When a fitter opens this solar fuse holder, the fuse must slip out of one grip and stay in the opposite one, which holds it with about 9 N. Design the grip that lets go. It carries 10 A.

Heights are from the contact's shoulder, which is 4.0 mm across.
- A 2.5 mm tail rises from the shoulder through the grip. It is riveted over, and its 4.0 mm head may end at 1.2 mm.
- The fuse cap is 10.3 mm across and 10 mm long. Its end is at 2.0 mm, and it arrives up to 0.25 mm off centre.
- The surrounding bore is 10.6 mm, with four slots at 90 degrees, each 3.2 mm wide and 12.9 mm across the pair.

Each point of contact should press with 2 to 8 N, also after years at 100 °C. The yearly quantity is 300,000.

Four slots suggest four fingers, so the grip is a claw cup stamped from one strip. Mill-hardened beryllium copper, 0.4 mm thick and silver plated, carries the current and keeps its spring when hot.

To let go easily, the fingers are long and soft: 6 mm straight and 2.6 mm wide. They are formed 3.8 degrees further in than they sit on the cap. I estimate 3 N each, to be tested. At a friction of 0.3 the four hold the fuse with about 4 N, well below the 9 N opposite.

The tips flare outward by 30 degrees. Before the fuse enters, they stand open to about 10.8 mm, enough for a 10.3 mm cap that is 0.25 mm off centre. With the fuse in, they reach 12.6 mm across and stay inside the slots.

The flat hub has a 2.6 mm hole for the tail. At 0.4 mm thick, it leaves 0.8 mm for the rivet's head.

The part in CadQuery (millimetres):

```python
"""Fuse grip. A claw cup that stands on z = 0, drawn as it sits on the fuse cap.

Its fingers are formed 3.8 degrees further in than drawn.
"""

import math
import cadquery as cq

GRIP_TURN = 45  # the slots and the grip's fingers lie on the diagonals
TAIL_D = 2.5
CAP_D = 10.3
GRIP_T, GRIP_R, GRIP_HOLE, FINGERS, FINGER_W, TIP_R = 0.4, 0.8, TAIL_D + 0.1, 4, 2.6, 0.8
GRIP_HUB = FINGER_W / 2 / math.tan(math.pi / 2 / FINGERS)  # from the middle to each of the hub's eight sides
FINGER_LEAN, FLARE_L, FLARE = 2.5, 1.3, 30
FINGER_L = 6


def bent_strip(steps, thickness, radius, plane):
    """The edge view of a strip whose underside starts at the origin: steps of (length, bend angle)."""
    x, y, way = 0, thickness / 2, 0
    under, over = [(0, 0)], [(0, thickness)]

    def mark():
        dx, dy = thickness / 2 * math.sin(way), thickness / 2 * math.cos(way)
        under.append((x + dx, y - dy))
        over.append((x - dx, y + dy))

    for length, angle in steps:
        x, y = x + length * math.cos(way), y + length * math.sin(way)
        mark()
        if angle:
            r = math.copysign(radius + thickness / 2, angle)
            turned = way + math.radians(angle)
            x += r * (math.sin(turned) - math.sin(way))
            y -= r * (math.cos(turned) - math.cos(way))
            way = turned
            mark()

    # straights and bends take turns, out along the underside and back along the top
    sketch = cq.Workplane(plane).moveTo(*under[0])
    for side in (under[1:], over[-2::-1]):
        for i, point in enumerate(side):
            sketch = sketch.tangentArcPoint(point, relative=False) if i % 2 else sketch.lineTo(*point)
        if side[-1] == under[-1]:
            sketch = sketch.lineTo(*over[-1])
    return sketch.close()


def finger(length):
    """Foot, finger and flare as steps of a bent strip, such that the crown lies on the fuse cap."""
    lean = math.radians(FINGER_LEAN)
    foot = CAP_D / 2 + GRIP_R + GRIP_T + length * math.sin(lean) - (2 * GRIP_R + GRIP_T) * math.cos(lean)
    return [(foot, 90 + FINGER_LEAN), (length, -FINGER_LEAN - FLARE), (FLARE_L, 0)]


claw = (
    bent_strip(finger(FINGER_L), GRIP_T, GRIP_R, "XZ")
    .extrude(FINGER_W / 2, both=True)
    .edges()
    .filter(lambda edge: math.isclose(edge.Length(), GRIP_T, abs_tol=0.001))
    .edges(">Z")
    .fillet(TIP_R)
)

hub_corner = math.hypot(GRIP_HUB, FINGER_W / 2)
hub_angles = [math.radians(GRIP_TURN / 2 + i * 180 / FINGERS) for i in range(2 * FINGERS)]
grip = (
    cq.Workplane("XY")
    .polyline([(hub_corner * math.cos(a), hub_corner * math.sin(a)) for a in hub_angles])
    .close()
    .extrude(GRIP_T)
)
for i in range(FINGERS):
    grip = grip.union(claw.rotate((0, 0, 0), (0, 0, 1), GRIP_TURN + i * 360 / FINGERS))

result = grip.faces("<Z").workplane(origin=(0, 0, 0)).hole(GRIP_HOLE)
```
